A wall-climbing robot stands on two three-legged frames. This upper one turns on a slewing bearing and carries weights.

Take the steering axis as datum, with x toward the tail and z=0 at the underside (mm).

- Hub: clamped between two rings, 78 outside and 26 bore, by eight M5 screws on a 65 circle, the first at 0°.
- Two cable ties, 2.5 x 1, run through the bore and out under the top ring at 157.5° and 202.5°.
- Steering strut: M4 pin at (-52,90.1).
- Legs at 0°, 120° and 240°: 70-wide brackets hang below, each on two M5 screws from above at radius 358.5, ±19, and two 3 mm dowels at 347.5, ±6. Lift cylinders begin at radius 367.5 and rise past the arm ends.
- Each foot, at radius 380, pulls toward the wall with up to 110 N.
- Weights of 1.5 kg must be tied on along the arms without drilling.
- Running water; two frames a year.

Three equal arms meet at the hub, each 70 mm wide to match its bracket. I rout them in one piece from 22 mm phenolic laminate. It does not corrode, and the router needs only a program.

Four staggered rows of 8 mm slots take ties nearly anywhere and save weight. Where all four rows overlap, 38 mm of width remains. The section modulus is 38 x 22² / 6 = 3,065 mm3, and 110 N x 290 mm gives 10 MPa. The underside stays flat, because hollowing it would cost stiffness.

Radii of 70 mm join the arms at the hub. Two grooves, 8 wide and 2.5 deep, let the ties pass under the clamped ring and run on past its rim, out through the frame's edge about 60 mm from the axis. The arm screws' heads and washers sink into 5 mm counterbores and stand 1 mm proud. The arms stop 0.3 mm short of the cylinders, so the brackets alone set the cylinders' position.

CAD program (CadQuery, mm):

```python
"""Outer frame."""

import math
import cadquery as cq

REACH = 380  # frame centre to foot axis
OUTER_ARMS = (0, 120, 240)
FRAME_T = 22
CLEAR = {2.2: 2.5, 3: 3.4, 4: 4.5, 5: 5.5}  # clearance holes
COUNTERBORE = {4: 8, 5: 11}
ARM_W, CROTCH_R = 70, 70
SLOT_L, SLOT_W, SLOT_PITCH, SLOTS = 42, 8, 50, 5
SLOT_ROWS = ((25.5, 80), (8.5, 109))  # from the arm's middle, and the first slot's radius
END_SLOT_L, TIP_HOLE, TIP_HOLE_D = 21, (347.5, 6), 3.1  # a short slot ends each outer row; the bracket's dowels stand in the tip holes
OUTER_SHORT = 0.3
HUB_BORE = 26
TIE_GROOVE_W, TIE_GROOVE_DEEP, HUB_TIE_ANGLES = 8, 2.5, (157.5, 202.5)
LIFT_T = 25
ARM_END = REACH - LIFT_T / 2
BRACKET_SCREW_IN = 9
BRACKET_SCREW_Y = 19
ARM_SCREW_SINK = 5
BEARING_INNER_PCD = 65
BEARING_HOLES = 8
STRUT_LEVER = 104
STRUT_HEEL = (STRUT_LEVER * math.cos(math.radians(OUTER_ARMS[1])), STRUT_LEVER * math.sin(math.radians(OUTER_ARMS[1])))


def polar(radius, angle):
    return radius * math.cos(math.radians(angle)), radius * math.sin(math.radians(angle))


def turned(point, angle, x=0):
    """A point of a part that stands x from the origin and is turned by angle."""
    return polar(math.hypot(point[0] + x, point[1]), angle + math.degrees(math.atan2(point[1], point[0] + x)))


def circle_of(radius, count, first=0):
    return [polar(radius, first + k * 360 / count) for k in range(count)]


ARM_SCREWS = [(ARM_END - BRACKET_SCREW_IN, s * BRACKET_SCREW_Y) for s in (-1, 1)]
OUTER_ARM_SCREWS = [turned(p, a) for a in OUTER_ARMS for p in ARM_SCREWS]
INNER_RING_SCREWS = circle_of(BEARING_INNER_PCD / 2, BEARING_HOLES)
ARM_DOWELS = [(TIP_HOLE[0], s * TIP_HOLE[1]) for s in (-1, 1)]
TIP_HOLES = [turned(p, a) for a in OUTER_ARMS for p in ARM_DOWELS]
END_SLOTS = [(SLOT_ROWS[0][1] + SLOTS * SLOT_PITCH - (SLOT_L - END_SLOT_L) / 2, s * SLOT_ROWS[0][0]) for s in (-1, 1)]


def slot_places():
    """Slot centres of an arm along +x."""
    return [(start + k * SLOT_PITCH, s * y) for y, start in SLOT_ROWS for s in (-1, 1) for k in range(SLOTS)]


def arm_slots(angle):
    return (
        cq.Workplane("XY")
        .transformed(rotate=(0, 0, angle))
        .pushPoints(slot_places())
        .slot2D(SLOT_L, SLOT_W)
        .pushPoints(END_SLOTS)
        .slot2D(END_SLOT_L, SLOT_W)
        .extrude(FRAME_T)
    )


def outer_outline():
    """Corners of the three arms, with the crotch after each arm."""
    points = []
    for angle in OUTER_ARMS:
        points += [turned((ARM_END - OUTER_SHORT, s * ARM_W / 2), angle) for s in (-1, 1)]
        points.append(polar(ARM_W / 2 / math.sin(math.radians(60)), angle + 60))
    return points


def tie_groove(angle):
    """The way for one of the two ties under the top ring."""
    return (
        cq.Workplane("XY", origin=(0, 0, FRAME_T))
        .transformed(rotate=(0, 0, angle))
        .center(CROTCH_R / 2, 0)
        .slot2D(CROTCH_R, TIE_GROOVE_W)
        .extrude(-TIE_GROOVE_DEEP)
    )


frame = (
    cq.Workplane("XY")
    .polyline(outer_outline())
    .close()
    .extrude(FRAME_T)
    .edges("|Z")
    .filter(lambda e: math.hypot(e.Center().x, e.Center().y) < ARM_W)
    .fillet(CROTCH_R)
)
for angle in OUTER_ARMS:
    frame = frame.cut(arm_slots(angle))

frame = (
    frame.faces(">Z")
    .workplane(origin=(0, 0, 0))
    .hole(HUB_BORE)
    .pushPoints(INNER_RING_SCREWS)
    .hole(CLEAR[5])
    .pushPoints([STRUT_HEEL])
    .hole(CLEAR[4])
    .pushPoints(TIP_HOLES)
    .hole(TIP_HOLE_D)
    .pushPoints(OUTER_ARM_SCREWS)
    .cboreHole(CLEAR[5], COUNTERBORE[5], ARM_SCREW_SINK)
)
for angle in HUB_TIE_ANGLES:
    frame = frame.cut(tie_groove(angle))

result = frame
```
